- Housing, air cylinder and jaw guide of a three-jaw gripper; 4,000 a year. Datum: axis and rear face, Z up; jaws at 0, 120, 240°.
- Adapter: 42 mm spigot, 3 high; 4 mm pin at radius 28, 0°; three M5 cap screws from the front, 52 mm circle, between jaws.
- Cap: 41.9 mm, Z 5.55 to 9.55, on circlip DIN 472 42 × 1.75.
- Piston: 40 mm, front stop Z 26.5; its seal enters 40.5 across.
- Rod: 12 mm; seal 16 × 2.2.
- Wedge: arms 7.6 wide, radius 16, seated at Z 33.
- Jaws: soles Z 36, foot 12.5 × 5.95, neck 7.95, out to radius 34; 400 N pull each.
- Cover: 32.7 × 2, flush at Z 48; M3 screws, 23.5 mm circle, between jaws.
- Two M5 air fittings, 0.7 MPa.
- Four switches: T-grooves 6.4 inside, 4.8 mouth and depth.
- Diameter within 80 mm.

The switch grooves have lips and run the full length, so I extrude the section in 6061-T6, saw it to 48 mm, then bore and mill it. Hard anodising gives the jaws and rod a wearing surface.

Corners on a 70 mm circle cover the open jaws. Six facets, 29.2 mm from the axis, leave 4.5 mm between cylinder and switch grooves; at 0.7 MPa the hoop stress there is 0.7 × 20 / 4.5 = 3.1 MPa.

The two stops leave a 6.5 mm wall for the rod's bearing and seal groove. Lips 6 mm thick, or 4 mm under the cover, hold the jaws' feet down. The wedge's pockets are 8 mm wide, like the neck slots, so it drops in from the front.

The cylinder's mouth opens to 41 mm with a 20° lead-in. The rear air drilling ends there, clear of the 40.5 mm seal as it enters. Both ports sit on the side without grooves. The mounting screws' heads sink into open recesses 8 mm deep.

The part in CadQuery (millimetres):

```python
"""Body."""

import math
import cadquery as cq

JAW_COUNT = 3
JAW_ANGLES = [360 * k // JAW_COUNT for k in range(JAW_COUNT)]
SIDE_ANGLES = [angle + 180 // JAW_COUNT for angle in JAW_ANGLES]
EDGE = 0.2  # break on the body's edges
LEAD = 0.3  # small lead-in
ENTRY = 0.5  # large lead-in
DRILL_POINT = 140
BODY_H = 48
CORNER_D = 70
FACET_R = 29.2  # axis to each of the six facets
FACET_LEAN = 15  # of a facet from the middle of its side
GROOVED_SIDES = SIDE_ANGLES[1:]
GROOVE_OFFSET = 4.9  # along the facet, toward the corner
GROOVE_W = 6.4
GROOVE_MOUTH = 4.8
GROOVE_DEPTH = 4.8
GROOVE_LIP = 0.8
GROOVE_R = 0.4
GROOVE_LIP_R = 0.3
MOUNT_PCD = 52
MOUNT_D = 5.5
RECESS_W = 9.5
RECESS_DEPTH = 8
DOWEL_D = 4  # H7, for an ISO 8734 pin
DOWEL_R = 28
DOWEL_DEPTH = 5
DOWEL_DRILL, DOWEL_DRILL_DEPTH = 3.8, 6
SLOT_W = 8
SLOT_DEPTH = 12
FOOT_SLOT_H = 6
FOOT_SLOT_W = 13
SLOT_Z = BODY_H - SLOT_DEPTH
COVER_T = 2
COVER_SEAT_D = 33.3
SCREW_PCD = 23.5
COVER_Z = BODY_H - COVER_T
M3 = (3, 0.5, 2.5)
M5 = (5, 0.8, 4.2)
COVER_THREAD, COVER_DRILL = 7.5, 9  # below the cover's seat
CHAMBER_D, CHAMBER_DEPTH = 17, 15
ARM_POCKET_R = 16  # axis to the centre of the pocket's round end
CHAMBER_Z = BODY_H - CHAMBER_DEPTH
ROD_HOLE = 12  # H8, of the dividing wall, the seal and the piston's pilot
WALL_T = 6.5
ROD_SEAL_D = 16
ROD_GROOVE_W, ROD_GROOVE_LAND = 2.5, 1  # the land lies toward the cylinder
BORE_END_Z = CHAMBER_Z - WALL_T
ROD_GROOVE_Z = BORE_END_Z + ROD_GROOVE_LAND
CAP_SEAT_D = 42  # H8; its mouth centres the gripper on the robot's adapter
CLIP_Z = 3.8  # the edge that DIN 472 asks for
CLIP_GROOVE_D, CLIP_GROOVE_W, CLIP_T = 44.5, 1.85, 1.75
CAP_T = 4
CAP_FLOAT = 0.2  # between circlip and shoulder
CAP_Z = CLIP_Z + CLIP_T
SHOULDER_Z = CAP_Z + CAP_T + CAP_FLOAT
BORE = 40  # H8, Ra 0.4
BORE_MOUTH_D, BORE_MOUTH_L = 41, 1.7  # the rear port ends here, clear of the passing seal, which is 40.5 across
SEAL_LEAD_ANGLE = 20
TURNED_CORNER = 0.4
BORE_MOUTH_Z = SHOULDER_Z + BORE_MOUTH_L
BORE_Z = BORE_MOUTH_Z + (BORE_MOUTH_D - BORE) / 2 / math.tan(math.radians(SEAL_LEAD_ANGLE))
PORT_ANGLE = SIDE_ANGLES[0] - FACET_LEAN
PORT_OFFSET = -4  # along the facet
PORT_THREAD, PORT_DRILL = 5.5, 6.8
PORT_SINK = 5.4
ORIFICE_D, ORIFICE_DEPTH = 1.5, 11
ORIFICE_LAND = 0.6  # between the cap's shoulder and the rear drilling
PORT_Z = (SHOULDER_Z + ORIFICE_LAND + ORIFICE_D / 2, BORE_END_Z - TURNED_CORNER - ORIFICE_D / 2)  # opening, closing


def on_circle(r, angle, z=0):
    return (r * math.cos(math.radians(angle)), r * math.sin(math.radians(angle)), z)


def blind_hole(d, depth, drill, drill_depth, sink):
    """A tapped or reamed hole down from z = 0, with its chamfer and the drill's point."""
    point = drill / 2 / math.tan(math.radians(DRILL_POINT / 2))
    return (
        cq.Workplane("XZ")
        .polyline([(0, 0), (0, -drill_depth - point), (drill / 2, -drill_depth), (drill / 2, -depth), (d / 2, -depth), (d / 2, (d - sink) / 2), (sink / 2, 0)])
        .close()
        .revolve(360, (0, 0, 0), (0, 1, 0))
    )


def tapped_hole(thread, depth, drill_depth, sink):
    return blind_hole(thread[0], depth, thread[2], drill_depth, sink)


def body_section():
    """The extruded section: six facets, three round corners and four switch grooves."""
    corners = []
    for jaw, side in zip(JAW_ANGLES, SIDE_ANGLES):
        corners.append(on_circle(FACET_R / math.cos(math.radians(side - jaw - FACET_LEAN)), jaw))
        corners.append(on_circle(FACET_R / math.cos(math.radians(FACET_LEAN)), side))
    facets = cq.Workplane("XY").polyline(corners).close().extrude(BODY_H)
    section = cq.Workplane("XY").circle(CORNER_D / 2).extrude(BODY_H).intersect(facets)

    groove = (
        cq.Workplane("XY")
        .box(GROOVE_DEPTH - GROOVE_LIP, GROOVE_W, BODY_H, centered=(False, True, False))
        .edges("|Z")
        .fillet(GROOVE_R)
        .translate((-GROOVE_DEPTH, 0, 0))
        .union(cq.Workplane("XY").box(GROOVE_DEPTH, GROOVE_MOUTH, BODY_H, centered=(True, True, False)))
    )
    places = [
        cq.Location((0, 0, 0), (0, 0, 1), side + way * FACET_LEAN) * cq.Location((FACET_R, way * GROOVE_OFFSET, 0))
        for side in GROOVED_SIDES
        for way in (-1, 1)
    ]
    for place in places:
        section = section.cut(groove.val().moved(place))
    tips = [
        cq.Vector((place * cq.Location((x, way * GROOVE_MOUTH / 2, BODY_H / 2))).toTuple()[0])
        for place in places
        for x in (0, -GROOVE_LIP)
        for way in (-1, 1)
    ]
    return section.edges("|Z").filter(lambda e: any((e.Center() - tip).Length < 1e-3 for tip in tips)).fillet(GROOVE_LIP_R)


body = body_section().faces("<Z").edges().chamfer(EDGE)

# Jaw face: cover seat, guide necks and open recesses for the mounting screws
top = cq.Workplane("XY", origin=(0, 0, BODY_H))
body = body.cut(top.circle(COVER_SEAT_D / 2).extrude(-COVER_T))
neck = cq.Workplane("XY", origin=(0, 0, SLOT_Z)).box(CORNER_D, SLOT_W, SLOT_DEPTH, centered=(False, True, False))
for angle in JAW_ANGLES:
    body = body.cut(neck.rotate((0, 0, 0), (0, 0, 1), angle))
recesses = (
    cq.Workplane("XY", origin=(0, 0, BODY_H))
    .polarArray(MOUNT_PCD / 2 + RECESS_W / 2, SIDE_ANGLES[0], 360, JAW_COUNT)
    .slot2D(2 * RECESS_W, RECESS_W)
    .extrude(-RECESS_DEPTH)
)
body = body.cut(recesses).faces(">Z").edges().chamfer(EDGE)

# Wide part of the T-slots; a chamfer under each lip clears the jaw's inside corner
foot_slot = (
    cq.Workplane("YZ", origin=(0, 0, SLOT_Z))
    .polyline([
        (-FOOT_SLOT_W / 2, 0),
        (FOOT_SLOT_W / 2, 0),
        (FOOT_SLOT_W / 2, FOOT_SLOT_H),
        (SLOT_W / 2 + LEAD, FOOT_SLOT_H),
        (SLOT_W / 2 - LEAD, FOOT_SLOT_H + 2 * LEAD),
        (-SLOT_W / 2 + LEAD, FOOT_SLOT_H + 2 * LEAD),
        (-SLOT_W / 2 - LEAD, FOOT_SLOT_H),
        (-FOOT_SLOT_W / 2, FOOT_SLOT_H),
    ])
    .close()
    .extrude(CORNER_D)
)
for angle in JAW_ANGLES:
    body = body.cut(foot_slot.rotate((0, 0, 0), (0, 0, 1), angle))

# Wedge chamber with a pocket for each arm
body = body.cut(cq.Workplane("XY", origin=(0, 0, CHAMBER_Z)).circle(CHAMBER_D / 2).extrude(CHAMBER_DEPTH))
pocket = (
    cq.Workplane("XY", origin=(ARM_POCKET_R / 2, 0, CHAMBER_Z))
    .slot2D(ARM_POCKET_R + SLOT_W, SLOT_W)
    .extrude(CHAMBER_DEPTH)
)
for angle in JAW_ANGLES:
    body = body.cut(pocket.rotate((0, 0, 0), (0, 0, 1), angle))

# Cap seat, cylinder and the rod's bore, with the grooves for circlip and rod seal
cylinder = (
    cq.Workplane("XZ")
    .polyline([
        (0, 0),
        (CAP_SEAT_D / 2 + ENTRY, 0),
        (CAP_SEAT_D / 2, ENTRY),
        (CAP_SEAT_D / 2, CLIP_Z),
        (CLIP_GROOVE_D / 2, CLIP_Z),
        (CLIP_GROOVE_D / 2, CLIP_Z + CLIP_GROOVE_W),
        (CAP_SEAT_D / 2 + LEAD, CLIP_Z + CLIP_GROOVE_W),  # takes the cap's O-ring past the circlip groove
        (CAP_SEAT_D / 2, CLIP_Z + CLIP_GROOVE_W + LEAD),
        (CAP_SEAT_D / 2, SHOULDER_Z),
        (BORE_MOUTH_D / 2, SHOULDER_Z),
        (BORE_MOUTH_D / 2, BORE_MOUTH_Z),
        (BORE / 2, BORE_Z),
        (BORE / 2, BORE_END_Z - TURNED_CORNER),
    ])
    .tangentArcPoint((-TURNED_CORNER, TURNED_CORNER))
    .lineTo(ROD_HOLE / 2 + EDGE, BORE_END_Z)
    .lineTo(ROD_HOLE / 2, BORE_END_Z + EDGE)
    .lineTo(ROD_HOLE / 2, ROD_GROOVE_Z)
    .lineTo(ROD_SEAL_D / 2, ROD_GROOVE_Z)
    .lineTo(ROD_SEAL_D / 2, ROD_GROOVE_Z + ROD_GROOVE_W)
    .lineTo(ROD_HOLE / 2, ROD_GROOVE_Z + ROD_GROOVE_W)
    .lineTo(ROD_HOLE / 2, CHAMBER_Z - LEAD)
    .lineTo(ROD_HOLE / 2 + LEAD, CHAMBER_Z)
    .lineTo(0, CHAMBER_Z)
    .close()
    .revolve(360, (0, 0, 0), (0, 1, 0))
)
body = body.cut(cylinder)

# Mounting holes, dowel hole and the cover's threads
underside = cq.Workplane(cq.Plane(origin=(0, 0, 0), xDir=(1, 0, 0), normal=(0, 0, -1)))
body = (
    body.copyWorkplane(underside)
    .pushPoints([on_circle(MOUNT_PCD / 2, -side) for side in SIDE_ANGLES])
    .cskHole(MOUNT_D, MOUNT_D + 2 * LEAD, 90)
)
dowel_hole = blind_hole(DOWEL_D, DOWEL_DEPTH, DOWEL_DRILL, DOWEL_DRILL_DEPTH, DOWEL_D + 2 * LEAD)
body = body.cut(dowel_hole.rotate((0, 0, 0), (1, 0, 0), 180).translate((DOWEL_R, 0, 0)))
cover_hole = tapped_hole(M3, COVER_THREAD, COVER_DRILL, M3[0] + 2 * EDGE)
for side in SIDE_ANGLES:
    body = body.cut(cover_hole.translate(on_circle(SCREW_PCD / 2, side, COVER_Z)))

# Air ports, each with a drilling into its chamber
port = (
    tapped_hole(M5, PORT_THREAD, PORT_DRILL, PORT_SINK)
    .union(cq.Workplane("XY").circle(ORIFICE_D / 2).extrude(-ORIFICE_DEPTH))
    .rotate((0, 0, 0), (0, 1, 0), 90)
)
for z in PORT_Z:
    body = body.cut(port.translate((FACET_R, PORT_OFFSET, z)).rotate((0, 0, 0), (0, 0, 1), PORT_ANGLE))

result = body
```
